One of two parallel beams in a palletizer's boom, welded to a root plate at one end and a tip plate 1,800 mm further out. A trolley hangs from guides under both. Measure from the root end and the beam's underside.

The inner face carries a cable tray on four M4 screws, at 471, 891, 1,311 and 1,731 mm out, 65 mm up. The opposite beam has screws on its inner face that can only be drilled and driven from this side, straight across: twelve at 111 mm pitch from 305.5 mm, 24 mm up, and four at 360 mm pitch from 521 mm, 145.5 mm up. Their heads are at most 8.5 mm across.

Room is 46 mm wide and 170 mm high. The trolley puts up to 350 N on this beam at 1,611 mm. Deflection should stay under 1 mm. Sixty a year.

Deflection decides the section, and height helps most. A 160 × 40 × 4 mm tube of S235 fills the room nearly to the top and has I = 4.16 × 10⁶ mm⁴ with its 5 mm corners. It sinks 350 × 1611³ / (3 × 210,000 × 4.16 × 10⁶) = 0.56 mm. A closed tube also resists twisting by a trolley that hangs off-centre.

It is sawn square to 1,800 mm, so that both beams meet their end plates evenly.

The tray's four M4 threads are cut in the inner wall; 4 mm is enough for a cable tray. For the opposite beam's screws, sixteen 14 mm holes go through both walls. Drill, tap, screw head and driver all pass through them. Most lie 24 mm from the underside, where each takes about 9% off the section's I, but only over 14 mm of its length. Paint follows welding.

The model, in FreeCAD:

```python
"""Far beam. x runs outward from the root end; y and z start in the middle of the section,
so the underside is at z = -80 and the inner face at y = -20."""

import math
import FreeCAD as App
import Part
from FreeCAD import Vector

Y = Vector(0, 1, 0)


def row(count, pitch, middle=0):
    return [middle + (k - (count - 1) / 2) * pitch for k in range(count)]


SHEET = 1.5
REACH_MIN = 610
REACH_MAX = 1800
REACH_PINION_MODULE, REACH_PINION_TEETH = 2, 20
WORM_H = 85
GUIDE_30_TOP = 45
GUIDE_20_TOP = 30
REACH_RACK_MODULE, REACH_RACK_TEETH, REACH_RACK_SCREWS = 2, 212, 12
REACH_RACK_SCREW_AT = 11  # behind the pitch line
COLUMN_X = 200
FACE = COLUMN_X / 2
BOOM_Z = 1755
BOOM_H = 230
BOOM_TOP = BOOM_Z + BOOM_H
PAD_T = 10
BLOCK_SEAT_DEPTH = 1
PLATE_X, PLATE_T = FACE + PAD_T + GUIDE_30_TOP - BLOCK_SEAT_DEPTH, 20
ROOT_X = PLATE_X + PLATE_T
ROOT_T = 15
BEAM_X, BEAM_L, BEAM_W, BEAM_H, BEAM_WALL, BEAM_R, BEAM_Y = ROOT_X + ROOT_T, 1800, 40, 160, 4, 5, 114
TIE = (2 * BEAM_Y + 24, 40, 25)
BEAM_TOP = BOOM_TOP - SHEET - TIE[2]
BEAM_Z = BEAM_TOP - BEAM_H
DRIVER_HOLE = 14
TROLLEY_TOP = BEAM_Z - PAD_T - GUIDE_20_TOP
DRIVE_X = -100
DRIVE_H = 33
REACH_PITCH_Z = TROLLEY_TOP + DRIVE_H + REACH_PINION_MODULE * REACH_PINION_TEETH / 2
REACH_RACK_X = (REACH_MIN + REACH_MAX) / 2 + DRIVE_X
REACH_RACK_L = REACH_RACK_TEETH * math.pi * REACH_RACK_MODULE
REACH_RACK_HOLES = row(REACH_RACK_SCREWS, REACH_RACK_L / REACH_RACK_SCREWS)
TRAY_X = 1290
TRAY_Z = TROLLEY_TOP + WORM_H + 3
TRAY_SCREWS = row(4, 420)
TRAY_SCREW_H = 17
TIE_X = 1250
SWITCH_LANE_Z = 1935
CLIP_TAB = 7
SWITCH_CABLE = 4
BEAM_CLIP_XS = row(4, 360, TIE_X)


def rounded_bar(width, height, radius):
    """A bar along x, centred on the section, with its long edges rounded."""
    bar = Part.makeBox(BEAM_L, width, height, Vector(0, -width / 2, -height / 2))
    return bar.makeFillet(radius, [e for e in bar.Edges if abs(e.Length - BEAM_L) < 0.001])


def holes(places, diameter, depth):
    """Drills from the inner face, at places given as x and z in the product."""
    return [
        Part.makeCylinder(diameter / 2, depth, Vector(x - BEAM_X, -BEAM_W / 2, z - BEAM_Z - BEAM_H / 2), Y)
        for x, z in places
    ]


TRAY_SEATS = [(TRAY_X + x, TRAY_Z + TRAY_SCREW_H) for x in TRAY_SCREWS]
BEAM_CLIPS = [(x, SWITCH_LANE_Z + SWITCH_CABLE / 2 + CLIP_TAB) for x in BEAM_CLIP_XS]
REACH_RACK_SEATS = [(REACH_RACK_X + x, REACH_PITCH_Z + REACH_RACK_SCREW_AT) for x in REACH_RACK_HOLES]
screws = TRAY_SEATS
opposite = REACH_RACK_SEATS + BEAM_CLIPS

beam = rounded_bar(BEAM_W, BEAM_H, BEAM_R)
beam = beam.cut(rounded_bar(BEAM_W - 2 * BEAM_WALL, BEAM_H - 2 * BEAM_WALL, BEAM_R - BEAM_WALL))
beam = beam.cut(holes(screws, 4, BEAM_WALL) + holes(opposite, DRIVER_HOLE, BEAM_W))

result = beam
Part.show(result)
```
